A robot's pelvis holds two hip drives end to end. This cover closes its front against fingers and knocks.

Datum: hip axis along y, x forward, z up.
- Two side cheeks, from y = ±57 to ±64. Their edge is an arc of 48.5 mm radius round the axis, which blends through a hollow of 30 mm radius, centred at x = 66, z = 46, into an upright at x = 36. It ends at z = 61.
- A bridge between them has its front edge at x = 36, from z = 49 to 61, with M3 threads at y = ±18, z = 55.
- The legs pitch just outside y = ±65. They also roll up to 20° inward, and a rim on each hip then reaches in to y = ±61, 50.7 mm from the hip axis.
- The torso turns above z = 61. Its 5 mm stop pin reaches down to z = 59 and sweeps a circle of 42.5 mm radius about the upright axis x = y = 0.
- A rear cover meets this one at x = 0.
- 50 a year, indoors.

The cheeks already have the shape that the cover needs, so it is simply a 2 mm wall laid on their edges, which thins to 1.85 mm in the hollow. They support it along both sides, and two M3 button screws into the bridge are enough to hold it. Sintered PA12 suits a light, unloaded piece in this number, and black powder needs no paint.

The length is 118 mm, to y = ±59. A cover as wide as the cheeks, to y = ±64, would leave 1 mm to the legs as they pitch, but it is too long for a leg that rolls fully inward: the hip's rim then passes 50.7 − 50.5 = 0.2 mm from the wall, less than sintering holds, and could rub or catch. With the shorter cover the rim stays 61 − 59 = 2 mm beyond its ends, and it still lies on 2 mm of each cheek. At the bottom it stops 0.3 mm short of the middle, so that an even gap of 0.6 mm remains to the rear cover. The rim passes that one too, so its designer is asked to end it at y = ±59 as well.

The torso's stop pin would strike the upper edge. The pin's outer side runs at 45 mm radius, and at x = 36 that is √(45² − 36²) = 27 mm to each side. The edge is therefore cut down by 2.5 mm within a radius of 46 mm, which clears the pin by 1 mm outside and 0.5 mm below.

The pin also runs up to 45 − 38 = 7 mm in front of the wall, where it could nip a finger against the ends of the cut. A brow therefore stands round its path: a 2 mm wall from 46 to 48 mm radius, up to z = 61, on a 2 mm floor with its top at z = 58.5. The cover still slides on from the front, under the pin. The 5.7 mm screw heads reach up to z = 57.9, so the floor has a 7 mm gap for each, and the screws go in below the brow's wall. Between that wall and the cover's own the gaps are less than 6 mm wide, too narrow for a finger.

CAD program (CadQuery, mm):

```python
"""Front pelvis cover. window: the rear one lets the two hip plugs out; the front one lets the waist's stop pin pass, behind a brow."""

import math
import cadquery as cq

HIP_Y = 117  # middle to leg
WAIST_Z = 61  # heights in the torso count from the hip pitch axis
CLEARANCE = 3.4
LARGE_DIAMETER = 96
STOP_PIN = 5
STOP_RADIUS = 42.5
STOP_DEPTH = 2.5
FORK_REACH = 52  # axis to the foot's face
HIP_FACE = HIP_Y - FORK_REACH  # middle to each hip pitch output
BRIDGE_X = 36
BRIDGE_T = 12
BRIDGE_Z = WAIST_Z - BRIDGE_T / 2
COVER_WALL = 2
COVER_END = HIP_FACE - 6  # middle to each end, 2 short of the hip's rim when the leg rolls fully inward
BROW_R = STOP_RADIUS + STOP_PIN / 2 + 1  # inside of the brow, 1 clear of the stop pin
BROW_FLOOR = WAIST_Z - STOP_DEPTH  # top of its floor
HEAD_GAP = 7  # in that floor, for each screw's head
SCREW_YS = (-18, 18)
SEAM = 0.6
HOLLOW_R = 30
HOLLOW_Z = 46


def pelvis_outline(more=0.0):
    """The front half of the pelvis in x and z: round the hip drive, then through a hollow up to the waist."""
    r, x = LARGE_DIAMETER / 2 + 0.5 + more, BRIDGE_X + more
    hollow_x = x + HOLLOW_R
    turn = math.atan2(HOLLOW_Z, hollow_x) + math.asin((r + HOLLOW_R) / math.hypot(hollow_x, HOLLOW_Z))
    c, s = math.cos(turn), math.sin(turn)
    middle = (turn + 1.5 * math.pi) / 2  # of the hollow's arc
    return (
        cq.Workplane("XZ")
        .moveTo(0, -r)
        .threePointArc((r, 0), (r * s, -r * c))
        .lineTo(hollow_x - HOLLOW_R * s, HOLLOW_Z + HOLLOW_R * c)
        .threePointArc(
            (hollow_x + HOLLOW_R * math.cos(middle), HOLLOW_Z + HOLLOW_R * math.sin(middle)),
            (x, HOLLOW_Z),
        )
        .lineTo(x, WAIST_Z)
        .lineTo(0, WAIST_Z)
        .close()
    )


# the brow, still solid
brow = (
    cq.Workplane("XY", origin=(0, 0, BROW_FLOOR - COVER_WALL))
    .circle(BROW_R + COVER_WALL)
    .extrude(STOP_DEPTH + COVER_WALL)
)
behind_seam = cq.Workplane("XY").box(100, 200, 200).translate((SEAM / 2 - 50, 0, 0))

cover = (
    pelvis_outline(COVER_WALL)
    .extrude(COVER_END, both=True)
    .union(brow)
    .cut(pelvis_outline().extrude(HIP_FACE, both=True))
    .cut(behind_seam)
)

screw_holes = (
    cq.Workplane("YZ", origin=(BRIDGE_X, 0, BRIDGE_Z))
    .pushPoints([(y, 0) for y in SCREW_YS])
    .circle(CLEARANCE / 2)
    .extrude(COVER_WALL)
)
cover = cover.cut(screw_holes)

# the stop pin's path
pin_path = cq.Workplane("XY", origin=(0, 0, BROW_FLOOR)).circle(BROW_R).extrude(STOP_DEPTH)
cover = cover.cut(pin_path)

head_gaps = (
    cq.Workplane("YZ", origin=(BRIDGE_X + COVER_WALL, 0, BROW_FLOOR - COVER_WALL / 2))
    .pushPoints([(y, 0) for y in SCREW_YS])
    .rect(HEAD_GAP, COVER_WALL)
    .extrude(LARGE_DIAMETER - BRIDGE_X - COVER_WALL)
)
result = cover.cut(head_gaps)
```
